Second of three intermediate shafts in a walking toy's gearbox: one double gear takes the drive from the first shaft and passes it to the third.

- Datum: x along the shaft from the toy's middle plane, in mm. All teeth module 0.5, 20°.
- It turns on a fixed steel pin 2.0 thick, between housing faces at x = 1.2 and −7.2.
- Driven by a 10-tooth pinion (shift +0.3) at x −1.3 to 2.8, centres 10.5 apart. That shaft also has a 14 mm crown of teeth from x = 1.7 outward.
- It drives a 34-tooth wheel (shift −0.3) at x −6.8 to −4.9, centres 11 apart. Next to that wheel is a pinion of 6.2 mm tip diameter, up to x = −1.5.
- 940 rpm; at most 9 mN m, when the toy's clutch slips.
- Greased, indoors; it should run quietly.
- 200,000 a year.

The centres settle the tooth counts: 10.5 mm with a 10-tooth driver calls for 32 teeth, and 11 mm with a 34-tooth wheel calls for 10. Shifts of −0.3 on the wheel and +0.3 on the pinion cancel those of the mates and keep the small pinion's roots thick.

Greased acetal runs quietly on a steel pin, and moulding makes both sets of teeth in one shot, in line with each other.

The wheel is 2 mm wide, from x = 1 to −1. That keeps it 0.7 mm from the crown's teeth and 0.5 mm from the neighbouring pinion, both of which overlap it seen along the shaft. The pinion runs on to x = −7, past the full width of the wheel it drives, and leaves 0.2 mm to the housing at each end.

At 9 mN m the pinion's teeth carry 3.6 N. Over 1.9 mm of contact, with a form factor of 0.3, that is about 13 MPa. The bore is 2.1 mm, and 1 mm of wall remains under the pinion's teeth.

The model, in CadQuery:

```python
"""Second gear. Its z is the brief's x, along the shaft from the toy's middle plane."""

import math
import cadquery as cq

FIT = 0.1
MODULE, PRESSURE_ANGLE, SHIFT, BACKLASH = 0.5, 20, 0.3, 0.05
PINION_TEETH = 10
SECOND_TEETH = 32
SECOND_X = (1, -1, -7)
PIN_D = 2


def polar(length, degrees):
    return length * math.cos(math.radians(degrees)), length * math.sin(math.radians(degrees))


def tooth_angle(teeth, shift, radius):
    """Half the angle that an involute tooth spans at that radius."""
    pitch, angle = MODULE * teeth / 2, math.radians(PRESSURE_ANGLE)
    there = math.acos(min(pitch * math.cos(angle) / radius, 1))
    thick = MODULE * (math.pi / 2 + 2 * shift * math.tan(angle)) - BACKLASH
    return math.degrees(thick / 2 / pitch + math.tan(angle) - angle - math.tan(there) + there)


def teeth_between(teeth, shift, z0, z1):
    pitch = MODULE * teeth / 2
    root, tip = pitch + MODULE * (shift - 1.25), pitch + MODULE * (shift + (0.9 if shift > 0 else 1.1))
    start = pitch * math.cos(math.radians(PRESSURE_ANGLE))
    flank = [(r, tooth_angle(teeth, shift, r)) for r in (root, start, (start + tip) / 2, tip)]

    outline = cq.Workplane("XY", origin=(0, 0, z0))
    for k in range(teeth):
        middle = 360 * k / teeth
        rise = [polar(r, middle - a) for r, a in flank]
        fall = [polar(r, middle + a) for r, a in reversed(flank)]
        outline = outline.lineTo(*rise[0]) if k else outline.moveTo(*rise[0])
        outline = (
            outline.lineTo(*rise[1])
            .threePointArc(rise[2], rise[3])
            .lineTo(*fall[0])
            .threePointArc(fall[1], fall[2])
            .lineTo(*fall[3])
        )
    return outline.close().extrude(z1 - z0)


faces = SECOND_X

result = (
    teeth_between(SECOND_TEETH, -SHIFT, faces[0], faces[1])
    .union(teeth_between(PINION_TEETH, SHIFT, faces[1], faces[2]))
    .faces(">Z")
    .workplane(origin=(0, 0, 0))
    .hole(PIN_D + FIT)
)
```
